Inside a telescopic boom, an electric actuator is pinned at each end to a forked bracket. This is the pin.

- Fork: 65 mm wide overall, with a 31 mm slot and 25 mm holes.
- Actuator eye: 30 mm wide, 25 mm bore, with a ball that lets it settle.
- Force: 10 kN, pushing or pulling.
- Fork and pin sit in the middle of a tube 90 mm wide inside, with 12.5 mm free on each side.
- It has to be fitted on the bench and never work loose, as nobody can reach it once the boom is closed.
- Standard end parts in stock: a 34 x 2.5 mm washer and an M10 x 20 button-head screw, 5.5 mm high, with a nylon locking patch on its thread.
- 120 a year.

With the eye's load spread over 30 mm and the fork's over 17 mm a side, the 10 kN bends the pin with about 83 N m. On a 24.96 mm shank that is 54 MPa, light work for 42CrMo4. It is turned from bar and zinc plated.

One end has a 40 mm head, 6 mm high; the other an M10 thread, 20 mm deep, for the stock washer and screw. The head leaves 6.5 mm to the tube. Washer and screw leave 4 mm, so a taller hexagon head of 6.4 mm would come closer for no gain.

The shank is 65.5 mm long, 0.5 mm more than the fork. The washer therefore seats on the pin's end, and the screw can be tightened fully without squeezing the fork on the eye. Two flats, 30 mm apart, let a spanner hold the head meanwhile. The screw clamps only the thin washer, so tightening alone would not keep it; the nylon patch on its thread stops it from turning loose.

CAD program (FreeCAD, mm):

```python
"""Clevis pin."""

import FreeCAD as App
import Part
from FreeCAD import Vector

PIN_D = 25
CLEVIS = (65, 50, 74)
PIN_HEAD, PIN_FLOAT = (15, 5, 6), 0.5  # a head's diameter and flats over the shank, and its height; a shank is longer than its fork
PITCH = {3: 0.5, 4: 0.7, 5: 0.8, 6: 1, 8: 1.25, 10: 1.5, 12: 1.75, 16: 2}
TAP_DRILL = {3: 2.5, 4: 3.3, 5: 4.2, 6: 5, 8: 6.8, 10: 8.5, 12: 10.2, 16: 14}
SIDES = (1, -1)


def shaft(steps, start, edge=1.0):
    """The half section of a stepped shaft from z = start: steps are (diameter, z of its end), with a chamfer where a step ends free."""
    corners, sizes = [(0, start)], [0, *(d for d, _ in steps), 0]
    for before, (d, end), after in zip(sizes, steps, sizes[2:]):
        corners += [(d / 2 - edge, start), (d / 2, start + edge)] if d > before else [(d / 2, start)]
        corners += [(d / 2, end - edge), (d / 2 - edge, end)] if d > after else [(d / 2, end)]
        start = end
    corners += [(0, start), corners[0]]
    return Part.Face(Part.makePolygon([Vector(0, r, z) for r, z in corners]))


def bore(part, at, way, d, depth):
    """A hole in the open part."""
    return part.cut(Part.makeCylinder(d / 2, depth, at, way))


def tapped(part, at, way, d, depth):
    """A blind thread in the open part, with its core hole; metric coarse."""
    part = bore(part, at, way, d, depth)
    return bore(part, at, way, TAP_DRILL[d], depth + 3 * PITCH[d])


d = PIN_D
fork = CLEVIS[0]
screw = 10
play = 0.04
head = PIN_HEAD

over, flats, high = head
grip = fork + PIN_FLOAT
part = shaft([(d - play, 0), (d + over, high)], -grip).revolve(Vector(0, 0, 0), Vector(0, 0, 1), 360)
for s in SIDES:
    y = s * (d + flats + over) / 2
    part = part.cut(Part.makeBox(d + over, over, high, Vector(-(d + over) / 2, y - over / 2, 0)))
part = tapped(part, Vector(0, 0, -grip), Vector(0, 0, 1), screw, max(2 * screw, 15))

result = part.removeSplitter()
Part.show(result)
```
